Between an underwater arm's yaw drive and its shoulder we need a turning plate. Datum: the yaw axis at the drive's output face; x to the right, angles from x.

Below, the drive's output has a pilot of 34 mm diameter, 5 mm high, six M4 threads on a 48 mm circle from 0°, and a 6 mm dowel on the same circle at -30°. A fixed 6 mm pin stands on a radius of 45.5 mm at 0° and rises 3.5 mm above the output face. It is to stop the arm at about 172° either way, so that the cables don't wind up.

Above, the shoulder's flat foot covers the middle, with four M5 countersunk screws at x = ±20, y = ±49. Six cable clips need M3 threads on a 55 mm radius, at 0°, 180°, ±30° and ±150°.

Peak torque is 107 N m, about either axis. Cables pass 75 mm from the axis. Seawater; 5 a year.

A disc of 120 mm holds the outermost threads and stays 15 mm clear of the cables. It is 10 mm thick, milled from 6061-T6 from both faces, and hard anodised because the stop pin rubs in it.

The bore centres on the pilot and the dowel fixes the angle. The six M4 heads sink 4 mm into the top, since the shoulder's foot lies flat over them. That leaves 6 mm under each head. With 107 N m of tipping, the most loaded screw sees about 4 × 107 / (6 × 0.048) = 1.5 kN.

The stop is a groove in the underside, 7 mm wide and 4 mm deep, running 172° to each side. The pin travels in it and meets the land between the groove's ends, about 5.7 mm thick. At peak torque the pin pushes with 107 / 0.0455 = 2,350 N. On 6 × 3.5 mm of contact that is 112 MPa, under half the yield.

The M5 threads lie outside the groove, with 1.4 mm between them.

The part in build123d (millimetres):

```python
"""Turntable."""

import math
from collections import namedtuple
from build123d import *

X = Vector(1, 0, 0)
Z = Vector(0, 0, 1)
UP = (Align.CENTER, Align.CENTER, Align.MIN)
CUT = Mode.SUBTRACT
CLEAR = {2.5: 2.9, 3: 3.4, 4: 4.5, 5: 5.5, 6: 6.6, 8: 9, 12: 12.5}
N7 = 0.012
GLAND_STUB = 10
TABLE_D = 120
TABLE_T = 10
RIM_PCD, RIM_ANGLES = 110, (-30, 0, 30, 150, 180, 210)  # screws for cable clips
EAR = 49
EAR_X = 20
YAW_STOP = 172
YAW_STOP_R = 45.5
YAW_STOP_DEEP = 4
HUB_T = 10
BRAKE_T = 9
QUILL_L = 20
CUP_T = 7.5
DOWEL_ANGLE = 30
CAP_ROOM = 8


class Joint(namedtuple("Joint", "size output od width pcd mesh cup boss boss_bore boss_pcd boss_screws pilot dowel bearing race race_w seal motor stack gap bore winding ratio motor_torque hold rated peak")):
    """One size of strain wave joint. Lengths run from the output face inward."""
    r = property(lambda j: j.od / 2 + 7)
    output_pcd = property(lambda j: j.bearing - 12)
    track = property(lambda j: j.bearing + 2)
    dowel_at = property(lambda j: circle_of(j.output_pcd, 1, 0, DOWEL_ANGLE)[0])
    race_seat = property(lambda j: round(j.race - N7, 2))
    race_end = property(lambda j: HUB_T + j.race_w)
    spline = property(lambda j: HUB_T + j.cup)
    set_screw = property(lambda j: (8, 0, j.spline - 3))
    web = property(lambda j: j.spline + j.width + 3.5)
    stator = property(lambda j: j.web + 3 + j.winding)
    collar = property(lambda j: j.web - 3 + QUILL_L)
    brake = property(lambda j: j.collar + CUP_T + 3.5)
    back = property(lambda j: j.brake + BRAKE_T)
    brake_screws = property(lambda j: circle_of(j.od - 4, 3, 0, 30))
    end = property(lambda j: j.back + 7)
    gland = property(lambda j: j.end + CAP_ROOM + GLAND_STUB)


J20 = Joint(20, "20", od=70, width=7.5, pcd=62, mesh=51, cup=20, boss=32, boss_bore=16, boss_pcd=24, boss_screws=8, pilot=34, dowel=6, bearing=60, race=76, race_w=8, seal=80,
            motor=60, stack=10, gap=43, bore=33, winding=4.5, ratio=160, motor_torque=0.5, hold=1.2, rated=52, peak=107)


def at(origin, z=Z, x=None):
    return Location(Plane(origin=origin, x_dir=x, z_dir=z))


def circle_of(pcd, count, z=0, start=0):
    return [(pcd / 2 * math.cos(a), pcd / 2 * math.sin(a), z) for a in (math.radians(start + 360 * k / count) for k in range(count))]


def level(points, z):
    return [(p[0], p[1], z) for p in points]


def corners(centre, w, h):
    return [(centre[0] + a * w / 2, centre[1] + b * h / 2) for a in (-1, 1) for b in (-1, 1)]


def radial(d, z, angles):
    """Places on a round face, each with its outward direction."""
    return [(Vector(d / 2, 0, z).rotate(Axis.Z, a), X.rotate(Axis.Z, a)) for a in angles]


def boss(points, way, d, length, mode=Mode.ADD):
    with Locations(*[at(p, way) for p in points]):
        Cylinder(d / 2, length, align=UP, mode=mode)


def drill(points, way, d, depth):
    boss(points, way, d, depth, CUT)


def turned(profile, mode=Mode.ADD, place=Location()):
    """Revolves (diameter, z) or (diameter, z, chamfer) about z."""
    plain, points = [Vector(p[0] / 2, 0, p[1]) for p in profile], []
    for k, (p, v) in enumerate(zip(profile, plain)):
        points += [v + (w - v).normalized() * p[2] for w in (plain[k - 1], plain[(k + 1) % len(plain)])] if len(p) > 2 else [v]
    add(Solid.revolve(Face(Wire.make_polygon(points)), 360, Axis.Z).moved(place), mode=mode)


def output_seat(j, thickness, place=Location()):
    """What a link has for a joint's output, which lies on z = 0: the pilot's bore, the dowel's hole and six bolt holes."""
    turned([(0, 0), (j.pilot + 1, 0), (j.pilot, 0.5), (j.pilot, thickness), (0, thickness)], CUT, place)
    way = (place * Pos(Z)).position - place.position
    for points, d in ((circle_of(j.output_pcd, 6), CLEAR[4]), (circle_of(j.output_pcd, 1, 0, -DOWEL_ANGLE), j.dowel)):
        drill([(place * Pos(p)).position for p in points], way, d, thickness)


RIM_SCREWS = [point for point, _ in radial(RIM_PCD, TABLE_T, RIM_ANGLES)]

with BuildPart() as table:
    Cylinder(TABLE_D / 2, TABLE_T, align=UP)
    output_seat(J20, TABLE_T)
    with BuildSketch() as arc:
        SlotArc(Edge.make_circle(YAW_STOP_R, start_angle=-YAW_STOP, end_angle=YAW_STOP), 7)
    extrude(arc.sketch, amount=YAW_STOP_DEEP, dir=Z, mode=CUT)
    drill(circle_of(J20.output_pcd, 6, TABLE_T), -Z, 8, 4)
    drill(level(corners((0, 0), 2 * EAR_X, 2 * EAR), 0), Z, 5, TABLE_T)
    drill(RIM_SCREWS, -Z, 3, TABLE_T)

result = table.part
```
